Under a quadcopter's hull, a cover must protect the speed controller and carry the payload rail. Taking the hull's flat underside as zero height and the centre of the four motors as zero sideways and aft, the controller covers 40 x 42 mm, centred 30.8 aft, and hangs 5.4 mm down with its screws, and motor sockets beside it reach 37 mm out on each side; the hull offers M3 threads at (±30, 8) and (±19, 74.5), and the rail needs M3 threads at ±8 sideways, 7.5 and 67.5 aft. The ground is 53 mm below the hull, the 0.68 kg payload can pull 20 N down on a single rail screw in a gust, the controller needs air, and 150 covers are made each year.

The payload's path matters more than the cover. 20 N on one rail screw has to reach the hull's screws, which are up to 60 mm apart, and a thin floor would sag. I run a bar 8 mm wide and 4.4 mm high, floor included, across the pod at each pair of rail screws. At the front the bar bends with 20 x 22 x 38 / 60 = 279 N mm, about 15 MPa through the insert's hole, where a boss makes it 5.6 mm high, without counting the floor beside it. ABS stands that.

The pod is 12 mm deep, which leaves 5 mm under the controller and 41 mm to the ground. Its walls and floor are 1.6 mm. The walls lean out by 3 mm over their height, so it prints on its floor without supports.

Four full-height bosses take the hull's screws, so tightening doesn't squeeze the shell. Fourteen slots, 20 x 2.2 mm, let the controller's heat out.

CAD program (build123d, mm):

```python
"""Belly pod. Heights run up from the ground, so the hull's underside, the brief's zero, is at z = 53; y runs aft."""

from build123d import *

KEEL = 53
SKIN = 1.6
M3_COARSE = 3.6
M3_INSERT = 4
INSERT_HOLE_L = 5
M3_SINK = 6.7
M3_BOSS = 8
LEAD_IN = 0.3
VENTS = 7
VENT_PITCH = 5
VENT_W = 2.2
POD_VENT_L = 20
POD_Y, POD_HALF, POD_H, POD_LEAN, POD_CORNER = (0, 83), 40.7, 12, 3, 9
POD_SCREWS = [(side * x, y) for x, y in ((30, 8), (19, 74.5)) for side in (1, -1)]
CARGO_Y, CARGO_BOSS = (7.5, 67.5), 5.6
CARGO_SCREWS = [(side * 8, y) for y in CARGO_Y for side in (1, -1)]
CUT = Mode.SUBTRACT


def block(x, y, z, mode=Mode.ADD, corner=0):
    """A box between the given limits, with its upright edges rounded."""
    with BuildSketch(Plane.XY.offset(min(z))) as plan:
        with Locations((sum(x) / 2, sum(y) / 2)):
            size = abs(x[1] - x[0]), abs(y[1] - y[0])
            RectangleRounded(*size, corner) if corner else Rectangle(*size)
    extrude(plan.sketch, abs(z[1] - z[0]), mode=mode)


def rounds(points, d, span, mode=Mode.ADD, plane=Plane.XY):
    """Bosses or holes at points of a plane, between two heights above it."""
    with BuildSketch(plane.offset(min(span))) as plan:
        with Locations(*points):
            Circle(d / 2)
    extrude(plan.sketch, abs(span[1] - span[0]), dir=plane.z_dir, mode=mode)


def turned(points, mode=Mode.ADD, at=Location()):
    """A profile of radii and heights, revolved about z."""
    with BuildSketch(Plane.XZ) as profile:
        Polygon(*points, align=None)
    revolve(profile.sketch.moved(at), Axis.Z.located(at), mode=mode)


def countersinks(points, z, head, clear, depth, way=-1):
    """Countersunk holes that enter at height z and run down (-1) or up (1)."""
    for x, y in points:
        turned([(0, 0), (head / 2, 0), (clear / 2, way * (head - clear) / 2), (clear / 2, way * depth), (0, way * depth)], CUT, Pos(x, y, z))


def seats(points, z, d, depth=INSERT_HOLE_L, way=-1):
    """Holes with a lead-in, for inserts and pins."""
    countersinks(points, z, d + 2 * LEAD_IN, d, depth, way)


def about(size, middle=0):
    return middle - size / 2, middle + size / 2


bottom, length = KEEL - POD_H, POD_Y[1] - POD_Y[0]
with BuildPart() as pod:
    for inset, mode in ((0, Mode.ADD), (SKIN, CUT)):
        for z, lean in ((bottom + inset, POD_LEAN * (1 - inset / POD_H)), (KEEL, 0)):
            with BuildSketch(Plane.XY.offset(z)):
                with Locations((0, sum(POD_Y) / 2)):
                    RectangleRounded(2 * (POD_HALF - lean - inset), length - 2 * (lean + inset), POD_CORNER - inset)
        loft(mode=mode)
    # bosses, the two bars that lead the cargo's weight to them, and vents
    rounds(POD_SCREWS, M3_BOSS, (bottom + 1, KEEL))
    for (x, _), y in zip(POD_SCREWS[::2], CARGO_Y):
        block(about(2 * x + 2), about(M3_BOSS, y), (bottom + 1, bottom + CARGO_BOSS - 1.2))
    rounds(CARGO_SCREWS, M3_BOSS - 0.4, (bottom + 1, bottom + CARGO_BOSS))
    seats(CARGO_SCREWS, bottom, M3_INSERT, CARGO_BOSS, 1)
    countersinks(POD_SCREWS, bottom, M3_SINK, M3_COARSE, POD_H, 1)
    with BuildSketch(Plane.XY.offset(bottom)):
        with Locations((0, sum(CARGO_Y) / 2)):
            with GridLocations(VENT_PITCH, POD_VENT_L + 4, VENTS, 2):
                SlotOverall(POD_VENT_L, VENT_W, rotation=90)
    extrude(amount=SKIN, mode=CUT)

result = pod.part
```
